A drone's arm folds on this pin, which also holds the hinge's spring pack together.

Measured along the axis from the floor of the recess in the first lug's outer face:
- First lug, of plastic: 0 to 2.5 mm, bore 3.6, of which the outer 1.1 mm bear; the recess, for what lies on this floor, is Ø10.6 and 0.6 deep.
- Then two detent discs, bore 3.6 (the first, 2.6 to 4.9, loads the pin), and a coil spring of 4.2 inside diameter.
- Last, a flanged bush, bore 3.5 and Ø8 outside, which must end at 24.2. The spring pushes it outward with up to 140 N.
- The spring and bush go on after the pin is in, from the bush's end. They must come off again with a small driver.
- A hard landing loads each lug with 260 N across the pin.
- The arm folds by hand, many times a day, in rain and grit.
- 6,000 a year.

Rain and daily folding call for stainless steel, and 303 turns and taps well. The shank is Ø3.48: 0.02 mm of play in the bush, where the pin is located, and 0.12 in the other bores.

The bush has to go on last and come off again, so the far end is tapped M2, 5 mm deep, for a screw with a wide head. Exactly 24.2 mm from head to end face, the screw seats on the pin and sets the bush's place, however hard it is tightened. The pin must be held while the screw is turned: under 140 N a plain round head would grip the lug with only 0.07 N m (friction 0.2, mean radius 2.65 mm), and an M2 screw wants about 0.2 N m, so the pin would turn with it. The head therefore has a slot right across, 0.8 mm wide, for a second driver with a 0.6 mm blade. It is 0.5 mm deep, down to the level of the lug's outer face, so the blade stays clear of the plastic.

The spring's 140 N makes 22 MPa in the 6.4 mm² round the thread. At the first lug, 260 N on a lever of 3.2 mm bends the solid shank with 200 MPa, so the bar is cold-drawn. The other end has a head Ø7 × 1.1, which spreads the spring's force over the plastic lug at 5 MPa.  The bar is turned a third at a time, so that it stays stiff.

CAD program (FreeCAD, mm):

```python
"""Hinge pin, along z about the middle of its shank: the head lies on the first lug at z = 12.1 (the brief's 0), and the tapped end is at z = -12.1 (its 24.2)."""

import FreeCAD as App
import Part
from FreeCAD import Vector

PIN_D, PIN_HEAD, PIN_SEAT, PIN_THREAD, PIN_DIMPLE = 3.5, 7, 12.1, 5, 1
PIN_SLOT = (0.8, 0.5)  # width, depth; a driver in it holds the pin while the screw is turned


def turned(profile):
    """The solid of revolution about z of a polygon of (r, z)."""
    points = [Vector(r, 0, z) for r, z in profile]
    face = Part.Face(Part.makePolygon(points + points[:1]))
    return face.revolve(Vector(0, 0, 0), Vector(0, 0, 1), 360)


PIN_R, PIN_TOP = PIN_D / 2 - 0.01, PIN_SEAT + 1.1
HINGE_PIN = [(0, -PIN_SEAT), (PIN_R - 0.3, -PIN_SEAT), (PIN_R, 0.3 - PIN_SEAT), (PIN_R, PIN_SEAT), (PIN_HEAD / 2, PIN_SEAT), (PIN_HEAD / 2, PIN_TOP - 0.3), (PIN_HEAD / 2 - 0.3, PIN_TOP), (0, PIN_TOP)]


def tapped_m2(thread, drilled):
    return turned([(0, 0), (1, 0), (1, thread), (0.8, thread), (0.8, drilled - 0.5), (0, drilled)])


p = turned(HINGE_PIN)
p = p.cut(tapped_m2(PIN_THREAD, PIN_THREAD + 2).translated(Vector(0, 0, -PIN_SEAT)))
p = p.cut(turned([(0, PIN_TOP - PIN_DIMPLE), (PIN_DIMPLE, PIN_TOP), (0, PIN_TOP)]))
# the slot, right across the head
p = p.cut(Part.makeBox(PIN_HEAD + 1, PIN_SLOT[0], 2 * PIN_SLOT[1],
                       Vector(-(PIN_HEAD + 1) / 2, -PIN_SLOT[0] / 2, PIN_TOP - PIN_SLOT[1])))

result = p
Part.show(result)
```
